Design the knob for a kettle lid. A bare hand uses it just after the boil.

Datum is its seat, the bottom of a round recess in a steel cap. The recess is about 10 mm across at the bottom, 18 mm at the top and 6 mm deep; around it the cap is flat out to radius 13. An M4 screw comes up through the seat and reaches 5.1 mm above it. It clamps the whole lid together, so the knob must bear on the seat, not on the cap's top.

Steam leaves all round at radius 24.5, just above the lid. Over the knob hangs the kettle's handle, its underside 69 mm above the seat, and fingers need 35 mm between the two. When dry, the lid's catch takes about 10 N to pull free and up to 30 N to push home.

Annual quantity: 200,000.

Phenolic, compression moulded, insulates and does not soften near steam. A brass M4 insert, 9 mm long, is moulded into the centre boss, because the screw clamps the whole lid and would strip a thread in phenolic.

The boss is 9.6 mm across and stands in the recess. Round it the stem is hollow, cored 21 mm up, which keeps its wall near 2.5 mm and slows the heat. The stem's rim is 20.6 mm across and ends 0.1 mm above the cap, so the boss takes the clamp force.

From the stem the knob widens through a collar to a 32 mm head that fingers can hook under, while it stays 8.5 mm inside the steam. The top is 30.5 mm above the seat, which leaves more than 35 mm under the handle.

The mould parts at the widest line, 22.5 mm up, with a 0.4 mm ledge there. Everything below it widens upward, so nothing is undercut.

The model, in FreeCAD:

```python
"""Knob."""

import math

import FreeCAD as App
import Part
from FreeCAD import Vector

SHEET = 0.5  # body, spout, lid, pan and cap
WELL_Z = 9
CAP_Z = 15.5
SEAT_Z = WELL_Z + SHEET
STEM_R, STEM_Z, KNOB_R, KNOB_PARTING, KNOB_TOP = 10.3, CAP_Z - SEAT_Z + 0.1, 16, 22.5, 30.5
KNOB_CORE = [(0, 0), (4.8, 0), (5.3, 21), (7.5, 21), (8, STEM_Z)]  # a boss for the insert, cored all round
KNOB = [(STEM_R, STEM_Z), (STEM_R + 0.2, 11), (13.3, 15.5), (13.5, 17), (15, 17), (KNOB_R, KNOB_PARTING),
        (KNOB_R - 0.4, KNOB_PARTING), (KNOB_R - 0.6, KNOB_PARTING + 2.5)]  # stem, collar, head, and the ledge of its seam
KNOB_INSERT_D = 6
KNOB_INSERT_LENGTH = 9
RIM_FILLET = 2
CORE_FILLET = 1

# the dome is level at the top and runs down to the last point of the head
rim_r, rim_z = KNOB[-1]
drop = KNOB_TOP - rim_z
dome_r = (rim_r**2 + drop**2) / (2 * drop)
dome_centre = Vector(0, 0, KNOB_TOP - dome_r)
top = Vector(0, 0, KNOB_TOP)

core = [Vector(r, 0, z) for r, z in KNOB_CORE]
head = [Vector(r, 0, z) for r, z in KNOB]


def arc_about(centre, radius, start, end):
    """The shorter arc from start to end."""
    middle = centre + ((start - centre) + (end - centre)).normalize() * radius
    return Part.Arc(start, middle, end).toShape()


def round_corner(before, corner, after, radius):
    """Start, end and centre of the fillet between two straight lines."""
    u = (before - corner).normalize()
    v = (after - corner).normalize()
    half = u.getAngle(v) / 2
    setback = radius / math.tan(half)
    centre = corner + (u + v).normalize() * (radius / math.sin(half))
    return corner + u * setback, corner + v * setback, centre


inner_start, inner_end, inner_centre = round_corner(core[1], core[2], core[3], CORE_FILLET)
outer_start, outer_end, outer_centre = round_corner(core[2], core[3], core[4], CORE_FILLET)

# the rim fillet touches the last line of the head and the dome from inside
along = (head[-1] - head[-2]).normalize()
inward = Vector(-along.z, 0, along.x)
offset = head[-2] + inward * RIM_FILLET - dome_centre
reach = offset.dot(along)
length = -reach + math.sqrt(reach**2 - offset.dot(offset) + (dome_r - RIM_FILLET) ** 2)
rim_start = head[-2] + along * length
rim_centre = rim_start + inward * RIM_FILLET
rim_end = dome_centre + (rim_centre - dome_centre).normalize() * dome_r

edges = Part.makePolygon([top, core[0], core[1], inner_start]).Edges
edges.append(arc_about(inner_centre, CORE_FILLET, inner_start, inner_end))
edges.append(Part.LineSegment(inner_end, outer_start).toShape())
edges.append(arc_about(outer_centre, CORE_FILLET, outer_start, outer_end))
edges += Part.makePolygon([outer_end, core[4], *head[:-1], rim_start]).Edges
edges.append(arc_about(rim_centre, RIM_FILLET, rim_start, rim_end))
edges.append(arc_about(dome_centre, dome_r, rim_end, top))
profile = Part.Face(Part.Wire(edges))

insert_hole = Part.makeCylinder(KNOB_INSERT_D / 2, KNOB_INSERT_LENGTH)

knob = profile.revolve(Vector(0, 0, 0), Vector(0, 0, 1), 360).cut(insert_hole)

result = knob
Part.show(result)
```
